The head of a hospital device has a thin plastic shroud in four quarters. Its upper edge stands loose in a recess under the top plate, and a hand leaning on it would push it inward. Each quarter needs a backing there.

- Datum: the device's axis and the recess's ceiling; angles run from seam to seam, 0 to 90 degrees.
- Shroud: 2 mm thick, ending 0.4 mm below the ceiling. Its outer face has four lobes of 48 mm radius, centred at radius 222 mm at 11.25, 33.75, 56.25 and 78.75 degrees, joined by 12 mm valleys.
- It mustn't be pinched when it shrinks in a cold store, 40 K below the workshop.
- Top plate: 4 mm thick, with 4.5 mm holes every 11.25 degrees, at radius 258 over the lobes and 236 over the valleys.
- Posts at the seams reach 6 mm to either side.
- Make 480 a year.

The backing has to follow a wavy line in one plane, which a laser cuts from sheet without any tool. I use 5 mm 5052, so M4 threads tapped straight into it have seven turns and need no nuts.

The part is a 15 mm wide ribbon that runs 0.8 mm inside the shroud's inner face. PC-ABS shrinks more than aluminium, by about 47 millionths per kelvin. Over 40 K and a 260 mm radius that is 0.5 mm, so the shroud stays free in the cold but is soon caught when pushed.

Hung from the ceiling, the ribbon's edge faces the top 4.6 mm of the shroud.

Seven M4 holes, one at each lobe and valley, hold it close to every place where a push may come. The ends are cut 16 mm from the seam planes, 10 mm clear of the posts.

The part in CadQuery (millimetres):

```python
"""Shroud former. Screwed under the top plate, it backs the upper edge of a shroud quarter.

The device's axis is z, and z = 0 is the former's lower face: the recess's ceiling lies at z = 5.
"""

import math
import cadquery as cq

LAMPS = 16
LAMP_STEP = 360 / LAMPS
TOP_D = 570
SHROUD_T = 2
LOBE_CENTRE, LOBE_R, VALLEY_R, FLANK = 222, 48, 12, 2
SEAM_WEB = 4
SEAM_FLAT = 7
SEAM_PLAY = 0.2
FORMER_SCREWS = [(258 if k % 2 else 236, k * LAMP_STEP / 2) for k in range(1, 8)]  # radius and angle, over each lobe and valley of a quarter
FORMER_T, FORMER_W, FORMER_PLAY, FORMER_END = 5, 15, 0.8, 16


def polar(radius, angle):
    return (radius * math.cos(math.radians(angle)), radius * math.sin(math.radians(angle)))


def flank_angle(flat):
    """The slope between a lobe and a valley whose floor is flat over that half width."""
    aside = LOBE_CENTRE * math.sin(math.radians(LAMP_STEP / 2)) - flat
    radii = LOBE_R + VALLEY_R
    return math.degrees(math.asin(aside / math.hypot(radii, FLANK)) - math.atan2(FLANK, radii))


MID_SLOPE, END_SLOPE = flank_angle(0), flank_angle(SEAM_FLAT)
SEAM_R = polar(LOBE_CENTRE, LAMP_STEP / 2)[0] + polar(LOBE_R + VALLEY_R, END_SLOPE)[0] - polar(FLANK, END_SLOPE)[1] - VALLEY_R
SEAM_GAP = SEAM_WEB / 2 + SEAM_PLAY
END_LOBE, MID_LOBE = END_SLOPE + LAMP_STEP + MID_SLOPE, LAMP_STEP + 2 * MID_SLOPE
FLUTE_TURNS = [-END_SLOPE, END_LOBE, -2 * MID_SLOPE, MID_LOBE, -2 * MID_SLOPE, MID_LOBE, -2 * MID_SLOPE, END_LOBE, -END_SLOPE]


def flutes(inset):
    """The line of one shroud quarter from seam to seam, that far inside its outer face."""
    line = cq.Workplane("XY").moveTo(SEAM_R - inset, SEAM_GAP).lineTo(SEAM_R - inset, SEAM_FLAT)
    heading = 90
    for k, turn in enumerate(FLUTE_TURNS, 1):
        radius = LOBE_R - inset if turn > 0 else VALLEY_R + inset
        chord = 2 * radius * math.sin(math.radians(abs(turn) / 2))
        line = line.tangentArcPoint(polar(chord, heading + turn / 2))
        heading += turn
        line = line.polarLine(FLANK if k < len(FLUTE_TURNS) else SEAM_FLAT - SEAM_GAP, heading)
    return line


def quarter(inset):
    """The whole quarter within that line, as thick as the former."""
    return flutes(inset).lineTo(SEAM_GAP, SEAM_GAP).close().extrude(FORMER_T)


former = quarter(SHROUD_T + FORMER_PLAY).cut(quarter(SHROUD_T + FORMER_PLAY + FORMER_W))
former = former.intersect(
    cq.Workplane("XY", origin=(FORMER_END, FORMER_END, 0)).box(TOP_D, TOP_D, FORMER_T, centered=False)
)
screws = (
    cq.Workplane("XY")
    .pushPoints([polar(*screw) for screw in FORMER_SCREWS])
    .circle(4 / 2)
    .extrude(FORMER_T)
)

result = former.cut(screws)
```
